Two opposed blades slide in a vacuum pump's rotor and push gas round a chamber. This is one of them; 8,000 are needed a year.

- Rotor: steel, 38.92 mm across, 2,850 rpm. Its slots are 5 mm wide, with floors 6.5 mm from the shaft's axis.
- Chamber: a round iron wall, 44 mm across, whose distance from the shaft's axis varies from 19.5 to 24.5 mm. Flat iron plates close it, 12 mm apart.
- Spring: 3 mm across, at mid-width, through the rotor from blade to blade. It needs 30.6 mm of length when the blades lie along the chamber's diameter.
- Gas pushes on one side with up to 0.14 MPa.
- Mineral oil up to about 80 °C, with some water vapour.
- The blades are replaced in service and must wear before the wall does.

The blade rubs on iron all its life and should be the part that wears. Phenolic laminate is softer than iron, light, and stands warm oil. I mill it to shape.

The slot limits the height. At the near wall there is 19.5 - 6.5 = 13 mm between wall and slot floor, so 12.7 mm leaves 0.3 mm free. At the far wall 7.7 mm of the blade is still guided. The 5 mm that stands out takes 0.14 × 5 × 11.9 = 8.3 N, which bends it with only 0.4 MPa at the slot's mouth.

It is 4.95 mm thick, for 0.05 mm play in the slot, and 11.92 mm wide. Laminate grows more than iron when warm, so each end has 0.04 mm. The tip is a full half round, because its line of contact wanders as the rotor turns.

A flat-bottomed hole in the back, 3.3 mm across and 6 mm deep, seats the spring. Two such seats give it 44 - 2 × (12.7 - 6) = 30.6 mm.

CAD program (OpenSCAD, mm):

```openscad
// Second vane.

$fn = 96;
eps = 0.01;

STAGE_2 = 12;
SLOT = 5;
VANE_H = 12.7;
SPRING_HOLE = 3.3;
SPRING_SEAT = 6;
VANE_T = SLOT - 0.05;
VANE_PLAY = 0.04;  // at each end: warm laminate grows more than iron
SPRINGS = [6];

module vane_outline(high, thick) {
    tip = high - thick / 2;
    hull() {
        translate([0, -thick / 2]) square([tip, thick]);
        translate([tip, 0]) circle(d = thick);
    }
}

module spring_seats(width) {
    for (z = SPRINGS)
        translate([-eps, 0, z - width / 2])
            rotate([0, 90, 0])
                cylinder(d = SPRING_HOLE, h = SPRING_SEAT + eps);
}

module vane(high, thick, width) {
    difference() {
        linear_extrude(height = width - 2 * VANE_PLAY, center = true)
            vane_outline(high, thick);
        spring_seats(width);
    }
}

vane(VANE_H, VANE_T, STAGE_2);
```
